Under a drone's belly, a forked lever opens the cargo latch. It needs a fixed pivot, and that is your part.

The pivot's axis is horizontal and 19.5 mm under a flat aluminium plate. The plate has one M3 thread directly above the middle of the pivot. The lever's two cheeks are 3 mm thick and 19.4 mm apart inside, with 3.03 mm holes, and swing about 5 degrees each way. They can't be spread, so the lever has to be in place before its pivot is completed.

On one side the lever's ring, which reaches 4.5 mm above and below the pivot's axis, comes within 6 mm of it; the other side is free for 14 mm. You may go 10 mm below the axis. If the servo stalls with the latch open, the lever pulls down with about 650 N. We need 20 a year, for outdoor use.

With one thread above and little room beside the ring, the pivot becomes a slim hanging block: 8.5 mm thick, 19 mm wide and 22.5 mm high, milled from 6061-T6. It leaves 1.75 mm to the ring when the lever is level, 1.3 mm at full swing, and 0.2 mm to each cheek, and its width keeps it from rocking on the single screw.

The screw goes up through the middle, which is also where a through pin would run. So the pivot is two short 3 mm pins, pressed in from either side through the cheeks once the lever is in place. Their holes are 0.02 mm undersize.

A 6 mm counterbore from below lets the screw's head pass the pivot axis and leaves 8 mm of metal to clamp. At stall, 650 N on an M3 thread's stress area of 5 mm² is 130 MPa, well within an ordinary screw's strength.

The model, in CadQuery:

```python
"""Latch block."""

import cadquery as cq

CLEAR = {2: 2.4, 3: 3.4, 4: 4.5, 5: 5.5, 6: 6.6, 10: 10.5}  # clearance holes
PRESS = 0.02
ARM_Z = 634
WALL_H = 160
PLATE = 8
FLOOR_Z = ARM_Z - WALL_H / 2
BELLY_Z = FLOOR_Z - PLATE
YOKE_W = 19
PIVOT_GRIP = 8
LATCH_Z = 526.5

height = BELLY_Z - LATCH_Z

piece = (
    cq.Workplane("XY", origin=(0, 0, -3))
    .rect(8.5, YOKE_W)
    .extrude(height + 3)
    .edges("|Z")
    .fillet(1.5)
    .faces(">Z")
    .workplane(origin=(0, 0, 0))
    .hole(CLEAR[3], height)
    .faces("<Z")
    .workplane(origin=(0, 0, 0))
    .hole(6, height + 3 - PIVOT_GRIP)
    .faces("<Y")
    .workplane(origin=(0, 0, 0))
    .hole(3 - PRESS, YOKE_W)
)

result = piece
```
